The end brackets of a cable drag chain are plastic and bolt to the machine with M5 screws. Under a tightened screw the plastic would creep, so a separate lining has to take the clamp.

- Hole in the bracket: 6.7 mm, through a wall 4.4 mm thick at the bolt axis. The inner side of the wall slopes by 0.5°.
- It goes in from the inner side, and must neither drop out nor pull through toward the machine.
- The pocket floor lies 5.1 mm from the hole's axis; M5 washers and nuts must still seat.
- Screw: M5, tightened to 4 N·m, which is about 4 kN of clamp.
- Oil mist and chips, −20 to 80 °C.
- Quantity: 720,000 a year.

With 4 kN to carry in a 6.7 mm hole, the lining has to be steel. At 720,000 a year a flanged sleeve is best headed cold from C10C wire, then pierced, knurled and zinc plated against rust.

The bore is 5.3 mm, the fine clearance for M5, which leaves the most metal around it. The outside is 6.75 mm over the knurl, a 0.05 mm press fit, with a tip tapered to 6.6 mm to start it in the hole.

The shank is 4.48 mm long. That is slightly more than the wall at the bolt axis, to allow for the slope under the flange, so the steel takes the clamp first.

An 8.6 mm flange, 0.7 mm thick, stops it from pulling through and stays clear of the pocket floor.

The tip is the weakest section: 4,000 N / 12.2 mm² = 330 MPa. That relies on the strength the wire gains in heading, so it needs a clamping test.

CAD program (build123d, mm):

```python
"""Bush."""

from math import radians, tan
from build123d import *

INSIDE_W = 50
RIB_DRAFT = 0.5
HALF_WALL = 4.5
BRACKET_T = 11
FRAME_Z = BRACKET_T - HALF_WALL
FRAME_T = 4.4
BOLT_ACROSS = 63
WALL_Z = INSIDE_W / 2 + HALF_WALL
BOLT_Z = BOLT_ACROSS / 2 - WALL_Z
BUSH_BORE, BUSH_HOLE_D, FLANGE_D, FLANGE_T, FLANGE_R = 5.3, 6.7, 8.6, 0.7, 0.2
BUSH_D = BUSH_HOLE_D + 0.05  # knurled and pressed in from the pocket
BUSH_TIP_D, BUSH_LEAD = 6.6, 0.4
BUSH_L = FRAME_T + (FRAME_Z - BOLT_Z + FLANGE_D / 2) * tan(radians(RIB_DRAFT))

with BuildPart() as bush:
    with BuildSketch(Plane.XZ) as section:
        Polygon((BUSH_BORE / 2, -FLANGE_T), (FLANGE_D / 2, -FLANGE_T), (FLANGE_D / 2, 0), (BUSH_D / 2, 0),
                (BUSH_D / 2, BUSH_L - BUSH_LEAD), (BUSH_TIP_D / 2, BUSH_L), (BUSH_BORE / 2, BUSH_L), align=None)
        fillet(section.vertices().group_by(Axis.Y)[0], FLANGE_R)
    revolve(axis=Axis.Z)

result = bush.part
```
